Between the front flange and rear housing of a servo motor, 73.9 mm apart, a tubular body must hold the stator, a steel core 75.1 mm outside that lies 14.9 to 61.9 mm from the front end, and still grip it at 100 °C against 8.5 N m. Spigots of 74.96 mm enter 6.2 mm at the front and 5.7 mm at the rear, four M4 screws run through on an 82 mm circle at 59 degrees and every 90 from there, and the 10 mm heads of four M6 screws on a 90 mm circle at 45 degrees must stay clear, all within 80 mm square. On the face at 180 degrees, 63.6 mm back and 12 mm below the axis, sits a watertight cable outlet with two M2 screws 20.6 mm apart across the axis, and a 13 mm seal round the cores and an M3 earth screw. A 3 mm dowel through the wall, 24.4 mm from the front end at 93 degrees, must stand in a groove along the core, 3.2 mm wide and 1.6 mm deep, and set the core's angle; the yearly need is 20,000.

One section serves the whole length, so an extrusion in 6063-T6 is sawn off, bored from both ends and painted. It needs no draft, which matters because the wall is thin. The bores are masked from the paint, and so are both ends, which are clamped against the flange and the housing and earth them, and the face under the outlet, where the earth screw's lug needs bare metal.

The outline has four flat-faced lugs 52.6 mm wide. The recesses between them have a 5.5 mm radius centred on the M6 screws, so the heads clear by 0.5 mm and 2.0 mm of wall remains at the stator. Between the stator and the M4 holes it is 1.25 mm.

The seat is bored to 75.0 mm, for 0.1 mm of interference. From 20 to 100 °C aluminium outgrows steel by about 0.07 mm on this diameter, which leaves 0.03 mm of grip. Behind the core a short length keeps the extruded 73.8 mm bore, as a shoulder for the core to stop on.

One outlet screw falls where the wall is only 3.1 mm. A pad in the extruded bore makes it 4.6 mm, so the 3.8 mm hole stays blind and no water passes the seal. The wall also has a hole for a 3 mm dowel.

CAD program (CadQuery, mm):

```python
"""Frame.

z runs back along the motor's axis, and the frame's front end is at z = 8.6, not 0. y points up, and the cable outlet sits on -x.
"""

import math
import cadquery as cq

SIDE = 80
LUG_WIDTH, LUG_R, RECESS_R = 52.6, 4, 5.5
FRAME_FRONT = 8.6
FRAME_REAR = 82.5
FRAME_LENGTH = FRAME_REAR - FRAME_FRONT
SCREW_PCD = 82
BODY_SCREW_ANGLE = 59
PRESS = 0.02
CLEARANCE = {2: 2.4, 3: 3.4, 4: 4.5}
TAP_DRILL = {2: 1.6, 3: 2.5, 4: 3.3, 5: 4.2}
FRAME_LEAD = (0.35, 0.9)
TEETH, SHEET, SHEETS = 12, 0.5, 94
CORE_FRONT = 23.5
CORE_LENGTH = SHEET * SHEETS
CORE_REAR = CORE_FRONT + CORE_LENGTH
STATOR_D = 75
WAIST_D, WAIST_REAR, PAD_REACH, PAD_R = 73.8, 75, 35.4, 3  # the bore as extruded, and its pad behind one outlet screw
DOWEL_D, DOWEL_LENGTH, DOWEL_AT = 3, 4, 33  # a label on the top flat covers its outer end; the core's groove slides along it into the hot frame
SLOT_ANGLE = 198  # the slot that lies under the power outlet
POWER_OUTLET_SCREWS = 20.6
POWER_XYZ = (-SIDE / 2, -12, 72.2)
CORES_HOLE = 4.5
CORES_XYZ = (-SIDE / 2, -10.4, 74.4)
EARTH_XYZ = (-SIDE / 2, -14.6, 70.6)
FRAME_WALL = 7.5  # more than the frame is thick under the outlet
OUTLET_THREAD_DEPTH = 3.1
OUTLET_DRILL_DEPTH = 3.8


def polar(radius, angle):
    return radius * math.cos(math.radians(angle)), radius * math.sin(math.radians(angle))


def circle_of(diameter, count, start):
    return [polar(diameter / 2, start + 360 * k / count) for k in range(count)]


BODY_SCREWS = circle_of(SCREW_PCD, 4, BODY_SCREW_ANGLE)
TOOTH_ANGLES = [(k + 0.5) * 360 / TEETH for k in range(TEETH)]  # from the slot under the power outlet
DOWEL_ANGLE = SLOT_ANGLE + TOOTH_ANGLES[0] - 120
DOWEL_PLANE = cq.Plane(
    origin=(*polar(SIDE / 2 - DOWEL_LENGTH, DOWEL_ANGLE), DOWEL_AT),
    xDir=(0, 0, 1),
    normal=(*polar(1, DOWEL_ANGLE), 0),
)


def front_plane():
    return cq.Workplane("XY", origin=(0, 0, FRAME_FRONT))


def body_block():
    """Four flats, and four recesses that clear the heads of the mounting screws."""
    inner = LUG_WIDTH / 2 + 1
    return (
        front_plane()
        .rect(SIDE, LUG_WIDTH)
        .extrude(FRAME_LENGTH)
        .union(front_plane().rect(LUG_WIDTH, SIDE).extrude(FRAME_LENGTH))
        .edges("|Z and (<X or >X or <Y or >Y)")
        .fillet(LUG_R)
        .edges("|Z")
        .filter(lambda e: abs(e.Center().x) < inner and abs(e.Center().y) < inner)
        .fillet(RECESS_R)
    )


def outlet_screw_holes():
    """Blind, with a flat floor, so that no water passes the outlet's O-ring by it."""
    points = [(side * POWER_OUTLET_SCREWS / 2, 0) for side in (-1, 1)]
    threads = cq.Workplane("YZ", origin=POWER_XYZ).pushPoints(points).circle(1).extrude(OUTLET_THREAD_DEPTH)
    drills = cq.Workplane("YZ", origin=POWER_XYZ).pushPoints(points).circle(TAP_DRILL[2] / 2).extrude(OUTLET_DRILL_DEPTH)
    return threads.union(drills)


def seat(end, lead_end, shoulder):
    """A seat in the bore, from its lead at the frame's end down to its shoulder."""
    radius = STATOR_D / 2
    return (
        cq.Workplane("XZ")
        .polyline([(0, end), (radius + FRAME_LEAD[0], end), (radius, lead_end), (radius, shoulder), (0, shoulder)])
        .close()
        .revolve(360, (0, 0), (0, 1))
    )


def frame_extrusion():
    """The extrusion. The pad in its bore gives an outlet screw its wall, and clears by 0.4 the winding's insulation, which reaches 35 from the axis there."""
    pad = polar(PAD_REACH + PAD_R, SLOT_ANGLE - TOOTH_ANGLES[0])
    mandrel = (
        front_plane()
        .circle(WAIST_D / 2)
        .extrude(-1)
        .cut(front_plane().center(*pad).circle(PAD_R).extrude(-1))
        .edges("|Z")
        .filter(lambda e: e.Center().x < 0)
        .fillet(1)
        .faces(">Z")
        .extrude(FRAME_LENGTH, combine=False)
    )
    screws = front_plane().pushPoints(BODY_SCREWS).circle(CLEARANCE[4] / 2).extrude(FRAME_LENGTH)
    return body_block().cut(mandrel).cut(screws)


frame = (
    frame_extrusion()
    # The seat of the flange's spigot and of the stator
    .cut(seat(FRAME_FRONT, FRAME_FRONT + FRAME_LEAD[1], CORE_REAR))
    # The seat of the housing's spigot
    .cut(seat(FRAME_REAR, FRAME_REAR - FRAME_LEAD[1], WAIST_REAR))
)
for xyz, d in ((CORES_XYZ, CORES_HOLE), (EARTH_XYZ, 3)):
    frame = frame.cut(cq.Workplane("YZ", origin=xyz).circle(d / 2).extrude(FRAME_WALL))
frame = frame.cut(outlet_screw_holes())
frame = frame.cut(cq.Workplane(DOWEL_PLANE).circle((DOWEL_D - PRESS) / 2).extrude(DOWEL_LENGTH + 1))

result = frame
```
